The rolling camera head of a pipe crawler has a slip clutch, so that a knock does not break its gear train. A brass gear turns freely on a 17 mm shaft, and a stack of disc springs, 27.7 mm outside and 17.3 mm inside, presses on it with 370 N from a nut. This part lies between springs and gear. It must turn with the shaft, so that a slipping gear can't drag the springs and undo the nut, yet slide along it as the springs move. The shaft has two flats there, 15.46 mm apart. About half of the 1 N m slip torque passes through the part. The near side of the motor's shaft is 20 mm from the axis. Everything is greased, and 20 a year are needed.

A flat washer with a shaped hole is all this takes, and laser cutting makes the hole without a broach. Stainless 304 sheet, 1 mm thick, slides on greased brass and does not rust if damp gets in. Tumbling removes the burr that would otherwise score the gear.

The hole is a 17.2 mm circle cut off by two flats 15.6 mm apart. That leaves 0.14 mm over the shaft's flats: loose enough to slide, close enough to turn with it. The torque on the flats is only about 0.6 N m.

The outside is 28 mm, so the springs' 27.7 mm rim is fully backed and presses near the edge. A 1 mm plate is too thin to spread that load inward, so the friction radius is about 13.5 mm: 370 N × 0.127 × 13.5 mm is 0.63 N m on this face. With about 0.5 N m on the gear's other face, the clutch slips at about 1.1 N m. Ease the nut until it slips at 1 N m, which takes about 330 N. The motor's shaft stays 6 mm clear.

CAD program (OpenSCAD, mm):

```openscad
// Pan clutch plate.

$fn = 96;

// a gear that is free on its seat, between a shoulder and a sprung plate on flats
seat = 17;
flats = 15.5;
plate_d = 28;
plate = 1;

module hole() {
    intersection() {
        circle(r = seat / 2 + 0.1);
        square([2 * seat, flats + 0.1], center = true);
    }
}

linear_extrude(height = plate)
    difference() {
        circle(d = plate_d);
        hole();
    }
```
